- Propeller that draws filtered water through a pool robot and blows it out of the roof. Duty: 8.5 m³/h against 2.6 kPa at 2,000 rpm, turning counter-clockwise seen from above.
- The motor gives 0.08 N m continuously, of which the shaft's seal takes 0.008.
- Datum: 14 below the end of the motor's upright shaft; heights in mm.
- Shaft: 5 mm, with a flat 2 from its axis along the whole 14. The end is tapped M2.5 for a screw 8 long.
- Duct: bore 68 from height −4.5 to 14, widening above. A fixed hub 26 across ends at −4.5, just upstream. Three fixed arms join it to the duct, level with it out to 42 across and from there up to −1. A screw head on each stands up to −2, no nearer the axis than 14.7.
- Water flows upward. Hair and fine grit get past the filter.
- Chlorinated water; 40,000 a year.

At 66 mm across, the blades clear the duct by 1 mm, which lets grit through and allows for a moulded duct that isn't quite round. The hub is 26 mm, the same as the fixed hub upstream, so the whole blade stands in the stream.

That ring has an area of π/4 x (66² − 26²) = 2,890 mm², and 8.5 m³/h crosses it at 0.82 m/s. A pitch of 35 mm advances 35 x 2000 / 60 = 1.17 m/s, which leaves slip to build pressure. I estimate 0.058 N m at that duty; it is to be tested.

Three blades of 60° each leave 60° gaps between them. None hides another from above, so the mould opens straight along the axis. They are 2.4 mm thick along the axis, which is 2.2 mm square to the face at the root, in glass-filled polypropylene for stiffness in water.

The hub is hollow, to keep walls even. A D-shaped bore takes the torque, and the screw clamps through a 3 mm floor.

The hub's outer wall reaches down to −3.5, which leaves 1 mm above the fixed hub and 1.5 mm to the screw heads around it. A wall that ended at 0 would leave 4.5 mm, and hair could wind round the shaft in that gap and work into the seal. How much hair still gets in is to be tested.

The model, in build123d:

```python
"""Impeller. Its hollow hub is as wide as the fixed hub upstream, so the whole of each blade lies in the stream."""

import math
from build123d import *

UP = (0, 0, 1)
DOWN = (0, 0, -1)
FINE_DRAFT = 0.6
SHUT_OFF = 4
CLEAR = {2.5: 2.9, 2.9: 3.3, 3: 3.4, 3.5: 3.9, 4.2: 4.6}
B625 = (5, 16, 5)
PUMP_TOP = 161
PUMP_SHAFT_L = 35
PUMP_FLAT = 2
IMPELLER_Z, IMPELLER_D, IMPELLER_HUB, IMPELLER_H, BLADES, BLADE_ARC, BLADE_PITCH, BLADE_T, BLADE_Z = 182, 66, 26, 17, 3, 60, 35, 2.4, 2.4
HUB_FOOT = -3.5  # the hub's outer wall ends 1 above the fixed hub, to keep hair off the shaft


def slope(degrees):
    return math.tan(math.radians(degrees))


def level(z):
    return Plane.XY.offset(z)


def outline(corners, plane=Plane.XY):
    """A face through corners (u, v) or (u, v, radius)."""
    runs = []
    for k, p in enumerate(corners):
        before, here, after = (Vector(*q[:2]) for q in (corners[k - 1], p, corners[(k + 1) % len(corners)]))
        a, b, radius = (before - here).normalized(), (after - here).normalized(), p[2] if len(p) > 2 else 0
        half = math.radians(a.get_angle(b)) / 2
        reach = radius / math.tan(half)
        runs.append((here + a * reach, here + (a + b).normalized() * (radius / math.sin(half) - radius), here + b * reach) if radius else (here,))
    edges = []
    for run, following in zip(runs, runs[1:] + runs[:1]):
        edges += [Edge.make_three_point_arc(*run)] if len(run) > 1 else []
        edges.append(Edge.make_line(run[-1], following[0]))
    return Face(Wire(edges)).moved(plane.location)


def post(at, diameter, length, way=UP, draft=FINE_DRAFT):
    """A round boss or core pin of that diameter at its start, narrowing along its way."""
    plane = Plane(at, z_dir=way)
    return Solid.make_cone(diameter / 2, diameter / 2 - length * slope(draft), length, plane) if draft else Solid.make_cylinder(diameter / 2, length, plane)


def turned(profile, at=(0, 0, 0)):
    """An (r, z) outline turned about the upright through a point."""
    return Solid.revolve(outline(profile, Plane.XZ), 360, Axis.Z).moved(Location(at))


def d_section(diameter, flat):
    """A shaft with a flat toward x."""
    with BuildSketch() as section:
        Circle(diameter / 2)
        with Locations((flat + diameter / 2, 0)):
            Rectangle(diameter, diameter, mode=Mode.SUBTRACT)
    return section.sketch


def helicoid(r0, r1, start, arc, z, below, above):
    """A left-hand screw surface of the blades' pitch that starts at height z, given a depth below and above it."""
    steps = [k / 6 for k in range(7)]
    return Solid.make_loft([outline([(r0, h - below), (r1, h - below), (r1, h + above), (r0, h + above)], Plane.XZ.rotated((0, 0, -start - arc * f))).outer_wire() for f in steps for h in [z + BLADE_PITCH * arc * f / 360]])


def under_blade(reach):
    """The room under a blade, out to that radius. Its ends lean, for the mould's halves to shut on."""
    root, rise, foot = IMPELLER_HUB / 2 - 1.5, BLADE_PITCH * BLADE_ARC / 360, HUB_FOOT - 1
    ends = []
    for s, z in ((1, BLADE_Z - BLADE_T / 2), (-1, BLADE_Z + rise - BLADE_T / 2)):
        wedge = outline([(0, z), (-s * 2, foot), (s * (z - foot) * slope(SHUT_OFF), foot)], Plane.YZ.offset(root))
        ends.append(Solid.extrude(wedge, (reach - root, 0, 0)).rotate(Axis.Z, s * BLADE_ARC / 2))
    return helicoid(root, reach, -BLADE_ARC / 2, BLADE_ARC, BLADE_Z, IMPELLER_H, 0).fuse(*ends)


shaft_l, hub = PUMP_TOP + PUMP_SHAFT_L - IMPELLER_Z, IMPELLER_HUB / 2
with BuildPart() as impeller:
    with PolarLocations(0, BLADES):
        add(helicoid(IMPELLER_HUB / 2 - 1, IMPELLER_D / 2, -BLADE_ARC / 2, BLADE_ARC, BLADE_Z, BLADE_T / 2, BLADE_T / 2))
    with PolarLocations(0, BLADES):  # under a blade the hub tapers the other way
        add(under_blade(IMPELLER_HUB) & post((0, 0, IMPELLER_H), IMPELLER_HUB + 0.7, IMPELLER_H - HUB_FOOT, DOWN))
    add(turned([(0, 0), (4.8, 0), (5, IMPELLER_H - 3), (hub - 2.4, IMPELLER_H - 7.2), (hub - 2.2, HUB_FOOT), (hub, HUB_FOOT), (hub - 0.16, IMPELLER_H - 6), (5, IMPELLER_H), (0, IMPELLER_H)]))
    with BuildSketch(level(shaft_l)):
        add(d_section(B625[0] + 0.04, PUMP_FLAT + 0.02))
    extrude(amount=-shaft_l, taper=-FINE_DRAFT, mode=Mode.SUBTRACT)
    Hole(CLEAR[2.5] / 2)

result = impeller.part
```
